This arm carries the right drive wheel of an indoor robot and lets it rise and fall. Places count from the wheel axle, x outward, y rearward, z up. The 15 mm axle has horizontal flats 12 mm apart from x −15 to 15, and must come out downward; the tyre begins at x 18. The arm turns with a cross shaft at y −121, z 7, swinging 6° down and 4° up; the shaft's 14 mm end runs out to x 15, past a bush that ends at x 0.8. A 24 mm spring presses down over the axle at z 16 with 80 N. A damper with an M6 screw bears at x −15, y −52, z 7. A frame post fills x −22 to −2, y −102 to −82. At worst the tyre's middle, x 38, takes 270 N. We need 300 a year.

The arm has to pass outside the frame post yet hold the axle over its whole flat, so it needs two widths. I mill it from 30 × 25 mm 6061-T6 bar: 30 mm wide at the axle, and ahead of y −70 only a 14 mm neck from x 1 to 15. That clears the post by 3 mm and the bush by 0.2 mm.

The groove underneath is 15.2 mm wide and 11.5 mm deep. The 12 mm flats stand 0.5 mm proud, so a clamp plate on four M5 threads squeezes them, and the wheel drops out when it is removed. Above the groove 10 mm of metal remain under a 3.5 mm deep spring pocket.

The wheel's offset twists the neck with 270 × 38 = 10.3 N m, about 9 MPa in 14 × 25 mm. A 4 mm hole down through neck and shaft bore takes a pin that locks the two. The damper's M6 thread is blind, in the inner face.

The part in build123d (millimetres):

```python
"""Right swing arm. The origin lies in its underside, 5.5 below the wheel's axle: z here is the brief's z plus 5.5."""

import math
from build123d import *

WHEEL_D = 140
AXLE_Z = WHEEL_D / 2
AXLE_D = 15
AXLE_FLATS = 12
SWING_X, SWING_BAR, SWING_ENDS, SWING_STEP, SWING_NECK = 127, (30, 25), (-135, 28), -70, 14
SWING_Z = AXLE_Z - AXLE_FLATS / 2 + 0.5  # the groove is shallower than the flats, so the clamp squeezes
CLAMP_PITCH = (16, 30)
PIVOT_Y = -121
JOURNAL_D = 14
SPRING_PIN_D = 4
SPRING_D = 24
SPRING_SEAT = 3.5
DAMPER_Y = -52
UP = (Align.CENTER, Align.CENTER, Align.MIN)
SIDES = (1, -1)


def tan(degrees):
    return math.tan(math.radians(degrees))


def grid(dx, dy, x=0, y=0):
    """The corners of a rectangle about (x, y)."""
    return [(x + i * dx / 2, y + j * dy / 2) for i in SIDES for j in SIDES]


def outline(points, radii=()):
    """A closed sketch through points; radii pairs the number of a corner with its rounding."""
    with BuildSketch() as sketch:
        with BuildLine():
            Polyline(*points, close=True)
        make_face()
        for corner, radius in radii:
            fillet(sketch.vertices().sort_by_distance((*points[corner], 0))[0], radius)
    return sketch.sketch


def lathe_section(points):
    """Half the section of a round piece, from (radius, z) points."""
    return Plane.XZ * outline(points)


def holes(diameter, places, plane=Plane.XY, depth=40):
    """Drills that reach half the depth to each side of the plane."""
    return [plane * Pos(*p) * Cylinder(diameter / 2, depth, mode=Mode.PRIVATE) for p in places]


def turned(profile, centre=False):
    """A round piece from (radius, z) points; centre closes it along the axis."""
    with BuildPart() as piece:
        revolve(lathe_section([(0, profile[0][1]), *profile, (0, profile[-1][1])] if centre else profile), Axis.Z)
    return piece.part


def tapped_hole(d, thread, drilled, drill):
    """A blind thread that goes down from z = 0, with the drill's point and a countersink."""
    return turned([(d / 2 + 0.3, 0), (d / 2, -0.3), (d / 2, -thread), (drill / 2, -thread), (drill / 2, -drilled), (0, -drilled - drill / 2 / tan(59)), (0, 0)])


STOP_THREAD = (6, 13, 17, 5)
BLOCK_THREAD = (5, 13, 17, 4.2)
AXLE_GROOVE = (AXLE_D + 0.2, AXLE_Z + AXLE_FLATS / 2 - SWING_Z)
SPRING_POCKET = SPRING_D + 0.6
SWING_PIN_X = SWING_X + (SWING_BAR[0] - SWING_NECK) / 2
side = 1

(width, height), (front, rear) = SWING_BAR, SWING_ENDS
neck = width / 2 - SWING_NECK
plan = [(width / 2, front), (width / 2, rear), (-width / 2, rear), (-width / 2, SWING_STEP), (neck, SWING_STEP), (neck, front)]
with BuildPart() as arm:
    extrude(outline([(side * x, y) for x, y in plan]), height, dir=(0, 0, 1))
    Box(width, *AXLE_GROOVE, align=UP, mode=Mode.SUBTRACT)
    add(holes(SPRING_POCKET, [(0, 0)], Plane.XY.offset(height), 2 * SPRING_SEAT), mode=Mode.SUBTRACT)
    add(holes(JOURNAL_D, [(PIVOT_Y, height / 2)], Plane.YZ), mode=Mode.SUBTRACT)
    add(holes(SPRING_PIN_D, [(side * (SWING_PIN_X - SWING_X), PIVOT_Y)], depth=60), mode=Mode.SUBTRACT)
    with Locations(*[Pos(*p) * Rot(180, 0, 0) for p in grid(*CLAMP_PITCH)]):
        add(tapped_hole(*BLOCK_THREAD), mode=Mode.SUBTRACT)
    with Locations(Pos(-side * width / 2, DAMPER_Y, height / 2) * Rot(0, -90 * side, 0)):  # for the damper's screw
        add(tapped_hole(*STOP_THREAD), mode=Mode.SUBTRACT)

result = arm.part
```
